An oven door turns on two steel pins, and its latch on a steel spindle. All three are 7.88 mm in diameter, and I want one bush for all three places: 6,000 a year. They are turned by hand, slowly, and nobody will oil them.

Each bush sits in a steel boss, reamed to 10 mm and 12 mm long, that is welded inside the door's 1.21 mm sheet. At the lower pin and the spindle, the sheet has a 10.3 mm hole. At the upper pin the hole is 13.4 mm, and there nothing may stand out of the sheet.

The lower pin has a 12 mm collar, 1 mm below the door's edge, which carries the door: 130 N with a hand leaning on the handle. The spindle has a 10 mm shoulder that must not rub on paint. Sideways, each hinge pin takes about 100 N. Nothing may reach past the boss's inner end.

Steel pins need a softer partner that runs dry, and brass C360 does this and turns quickly from bar.

The bore is 8 mm. Pressing in closes it by about 0.04 mm, which leaves some 0.08 mm of play on the 7.88 mm pins. Sideways the load is 100 / (8 x 12) = 1 MPa.

The body is 10.04 mm in diameter, 0.04 mm over the boss's bore, and its last 0.8 mm tapers to start it straight. At 12 mm long it ends flush with the boss at the upper pin, and 1.2 mm inside it at the other two.

A flange, 13 mm across and 1 mm thick, fills the gap to the lower pin's collar and keeps steel off the painted sheet. The door's 130 N rests on about 55 mm² of it, 2.4 MPa. At the upper pin the same flange drops into the larger hole and lies 0.2 mm below the surface. The bore's edges are chamfered 0.3 mm.

The part in CadQuery (millimetres):

```python
"""Door bush."""

import cadquery as cq

EDGE = 0.3
PRESS = 0.04
PIVOT_D = 8
BOSS_L = 12
BUSH_D = 10
BUSH_RIM = 13
BUSH_FLANGE = 1


d = BUSH_D + PRESS
bush = (
    cq.Workplane("XZ")
    .polyline([
        (PIVOT_D / 2, -BUSH_FLANGE),
        (BUSH_RIM / 2, -BUSH_FLANGE),
        (BUSH_RIM / 2, 0),
        (d / 2, 0),
        (d / 2, BOSS_L - 0.8),
        ((d - 0.5) / 2, BOSS_L),
        (PIVOT_D / 2, BOSS_L),
    ])
    .close()
    .revolve(360, (0, 0), (0, 1))
    .edges("%CIRCLE")
    .edges(cq.selectors.RadiusNthSelector(0))
    .chamfer(EDGE)
)

result = bush
```
